Please design the cross member that holds up a vehicle's battery box. Each vehicle has two, so 400 a year.

It is welded between two lengthwise frame tubes, 40 mm high, whose inner faces are 640 mm apart. Its top must be flush with theirs, since the box's sheet floor lies on it, and it may not hang below them. Four M8 screws come down into it, at 170 and 298 mm each side of the middle. The inner pair holds the battery's strap and the outer pair the box. Their threads must work from above, because nobody can hold a nut behind them once the frame is welded.

The battery weighs 22 kg and rests on both members. Allow five times its weight for bumps. The payload goes past this part into the lengthwise tubes. The frame is washed and powder coated after welding.

Half the battery at five times its weight is 540 N. As a point load in the middle of 640 mm it gives 86 N m. A 40 x 40 x 1.5 tube has a section modulus of 2,750 mm³, so the stress is 31 MPa. Mild steel S235 with a thin wall is ample, and 40 mm matches the frame tubes top and bottom.

It is sawn square to 640 mm. Four 11 mm holes, for M8 rivet nuts set from above, go through the top wall only, at ±170 and ±298. None is at mid-span, where the bending is greatest.

The ends are sealed by the welds, so wash water would stay inside. A 6 mm drain in the underside, 25 mm from each end, lets it out. All six holes are drilled in a jig.

The welds seal only if they run on whole metal. Each lengthwise tube has an 8 mm hole at mid-height, centred on the side face of one of the two members, so half of it lies under the member's end and breaks the weld. Before the frame is made, the tubes' designer is asked to centre these two holes 15 mm beyond that face, 35 mm from the member's middle, which leaves 11 mm of metal between.

The model, in build123d:

```python
"""Battery bearer."""

from build123d import *

SIDES = (-1, 1)
TUBE = 40
LIGHT_WALL = 1.5
TUBE_R = 3
INNER_X = 340
MEMBER_L = 2 * INNER_X - TUBE
BOLT_X, BOX_BOLT_X = 170, 298  # rivet nuts for the battery's strap and for the box
DRAIN_HOLE, DRAIN_END = 6, 25  # in the underside: diameter, and distance from each end
RIVET_NUT_D = 11


def pierce(plane, d, points, depth=10):
    """Round holes that reach depth to each side of a plane."""
    with BuildSketch(plane) as holes:
        with Locations(*points):
            Circle(d / 2)
    extrude(holes.sketch, depth, both=True, mode=Mode.SUBTRACT)


def square_tube(length, t, side=TUBE, width=None):
    with BuildSketch(Plane.YZ) as section:
        RectangleRounded(width or side, side, TUBE_R)
        RectangleRounded((width or side) - 2 * t, side - 2 * t, TUBE_R - t, mode=Mode.SUBTRACT)
    extrude(section.sketch, length / 2, both=True)


def tube_drains(length):
    pierce(Plane.XY.offset(-TUBE / 2), DRAIN_HOLE, [(s * (length / 2 - DRAIN_END), 0) for s in SIDES])


nuts = [s * x for s in SIDES for x in (BOLT_X, BOX_BOLT_X)]
hole = RIVET_NUT_D
t = LIGHT_WALL

with BuildPart() as tube:
    square_tube(MEMBER_L, t)
    pierce(Plane.XY.offset(TUBE / 2), hole, [(x, 0) for x in nuts])
    tube_drains(MEMBER_L)

result = tube.part
```
